The main arm tube of a camera head ends in the open at the back of the head, and wires run inside it. Close that end against water and dirt.

- Tube: 30 mm outside, 24 mm bore, cut square. Its end is the datum.
- A 2 mm cover plate lies level with the tube's end and has a 31 mm hole round it. The closure is fitted before that plate in some repairs and after it in others, so it has to pass the hole.
- A fabric sleeve is drawn over the back, 5 mm beyond the datum. It mustn't chafe.
- Wires leave the tube through a window that starts 2 mm inside the datum and is 18 mm long. They are a sleeved bundle about 5 mm thick.
- There is no load beyond handling, and it needn't come off again.
- Number needed: 12 a year.

A plastic plug would do the job, but a mould makes no sense for twelve a year, so this is a few minutes of turning from 6061 bar, anodised like the tube.

The spigot is 23.9 mm across, which leaves 0.05 mm all round in the bore for adhesive. It is 6 mm long and covers the first 4 mm of the wire window. That leaves 14 mm of the window's length open, enough for the 5 mm bundle. The bore is whole only for the 2 mm before the window, so the adhesive goes there, in a full ring next to the head, and stays off the wires.

The head is 29.6 mm across, slightly under the tube, so it passes the 31 mm hole with 0.7 mm to spare all round. It stands 4 mm high: 2 mm clear of the cover plate's outside, and 1 mm under the sleeve. A 3 mm radius on its rim keeps the fabric from chafing.

The part in build123d (millimetres):

```python
"""Tube cap."""

from build123d import *

LEAD_IN = 0.5
TUBE_D = 30
TUBE_WALL = 3


def outline(*corners, mode=Mode.ADD):
    """A polygon in the open sketch; a corner (x, y, r) is rounded."""
    if sum(a[0] * b[1] - a[1] * b[0] for a, b in zip(corners, corners[1:] + corners[:1])) < 0:
        corners = corners[::-1]
    face = Face(Wire.make_polygon([c[:2] for c in corners]))
    for x, y, r in (c for c in corners if len(c) == 3):
        face = face.fillet_2d(r, [face.vertices().sort_by_distance((x, y, 0))[0]])
    add(face, mode=mode)


def turned(*corners, on=Plane.XZ, mode=Mode.ADD):
    """Revolves corners (radius, height)."""
    with BuildSketch(on, mode=Mode.PRIVATE) as half:
        outline(*corners)
    revolve(half.sketch.faces(), Axis(on.origin, on.y_dir), mode=mode)


r, spigot = (TUBE_D - 0.4) / 2, (TUBE_D - 2 * TUBE_WALL - 0.1) / 2
with BuildPart() as cap:
    turned((0, -6), (spigot - LEAD_IN, -6), (spigot, LEAD_IN - 6), (spigot, 0), (r, 0), (r, 4, 3), (0, 4))

result = cap.part
```
